A wheel's 2.5 mm cable lies in an open channel, 7 mm wide, in the inner face of a rover's cranked rear arm, and needs closing against sand and snagging, yet must stay reachable. From the arm's pivot, x forward and z up, a round-ended seat 18.3 mm wide and 1.21 mm deep follows the line (-32, -14), (-173, -74), (-256, -230), (-375, -266), with M2.5 threads at (-50.8, -28.6), (-188.0, -88.7), (-240.2, -213.8) and (-351.6, -252.4). The left arm is the mirror image of the right; together they take twenty covers a year.

Nothing loads this cover but a brush with sand, so it is a flat strip of aluminium 5052-H32, laser cut. At 1.21 mm thick it lies flush in its seat, and at 18 mm wide it has 0.15 mm of play on each side.

It follows the three stretches of the arm in one piece, because a joint at each crank would let sand in. Its ends are round, like the milled seat.

Four 2.9 mm holes lie 6.3 mm off the middle line, to one side or the other, where the arm has metal beside the channel. They are plain holes for button-head screws. With no countersink and no bend, the blank has no front or back: turned over, it fits the left arm, so one cutting file makes both.

CAD program (build123d, mm):

```python
"""Rear arm cover. The origin is the arm's pivot: x is forward, y is up, and z runs from the right arm's inner face into its seat."""

import math
from build123d import *

COVER_T = 1.21
CLEAR = {1.6: 1.8, 2: 2.2, 2.5: 2.9, 3: 3.4, 4: 4.5, 5: 5.5}
AXLE_X, AXLE_Z = 375, 81
ROCKER_Z = 347
BOGIE_X = 188
BOGIE_Z = 272
FORK = (BOGIE_X, BOGIE_Z - ROCKER_Z)
FRONT_ARM = [(0, 0), (BOGIE_X, FORK[1] + 5)]
REAR_ARM = [(0, 0), (-173, -74), (-256, -230), (-AXLE_X, AXLE_Z - ROCKER_Z)]
FRONT_LEG = [(0, 0), (156, -73), (AXLE_X - BOGIE_X, AXLE_Z - BOGIE_Z)]
MID_LEG = [(0, 0), (-BOGIE_X, AXLE_Z - BOGIE_Z)]
COVER_W = 18
COVER_SCREW_OFF = 6.3
COVER_START = 35  # from a pivot
DOWN = (Align.CENTER, Align.CENTER, Align.MAX)


def polar(r, angle, centre=(0, 0)):
    return (centre[0] + r * math.cos(math.radians(angle)), centre[1] + r * math.sin(math.radians(angle)))


def heading(a, b):
    return math.degrees(math.atan2(b[1] - a[1], b[0] - a[0]))


def toward(a, b, distance, aside=0):
    """The point that lies so far from a on the way to b, and so far to the left of that way."""
    return polar(aside, heading(a, b) + 90, polar(distance, heading(a, b), a))


FRONT_COVER_END = toward(FRONT_ARM[1], FRONT_ARM[0], 57)
COVERS = {
    "rear arm": ([toward(*REAR_ARM[:2], COVER_START), *REAR_ARM[1:]],
                 [toward(*REAR_ARM[:2], 58, COVER_SCREW_OFF), toward(*REAR_ARM[1:3], 20, -COVER_SCREW_OFF),
                  toward(*REAR_ARM[1:3], 155, COVER_SCREW_OFF), toward(*REAR_ARM[2:], 98, -COVER_SCREW_OFF)]),
    "front arm": ([toward(*FRONT_ARM, COVER_START), FRONT_COVER_END],
                  [toward(*FRONT_ARM, 58, COVER_SCREW_OFF), toward(*FRONT_ARM, 135, -COVER_SCREW_OFF)]),
    "front leg": ([toward(*FRONT_LEG[:2], COVER_START), *FRONT_LEG[1:]],
                  [toward(*FRONT_LEG[:2], 52, COVER_SCREW_OFF), toward(*FRONT_LEG[:2], 155, -COVER_SCREW_OFF), toward(*FRONT_LEG[1:], 96, COVER_SCREW_OFF)]),
    "mid leg": ([toward(*MID_LEG, COVER_START), MID_LEG[1]],
                [toward(*MID_LEG, 52, COVER_SCREW_OFF), toward(*MID_LEG, 240, -COVER_SCREW_OFF)]),
}


def lane(points, width):
    """What a round cutter of that width leaves along a line."""
    with BuildSketch() as flat:
        for a, b in zip(points, points[1:]):
            with Locations(toward(a, b, math.dist(a, b) / 2)):
                SlotCenterToCenter(math.dist(a, b), width, rotation=heading(a, b))
    return flat.sketch


def hole(d, depth):
    Cylinder(d / 2, depth, align=DOWN, mode=Mode.SUBTRACT)


def from_above(points, z):
    return Locations(*[Pos(x, y, z) for x, y in points])


name = "rear arm"

line, screws = COVERS[name]
with BuildPart() as cover:
    extrude(lane(line, COVER_W), COVER_T)
    with from_above(screws, COVER_T):
        hole(CLEAR[2.5], COVER_T)

result = cover.part
```
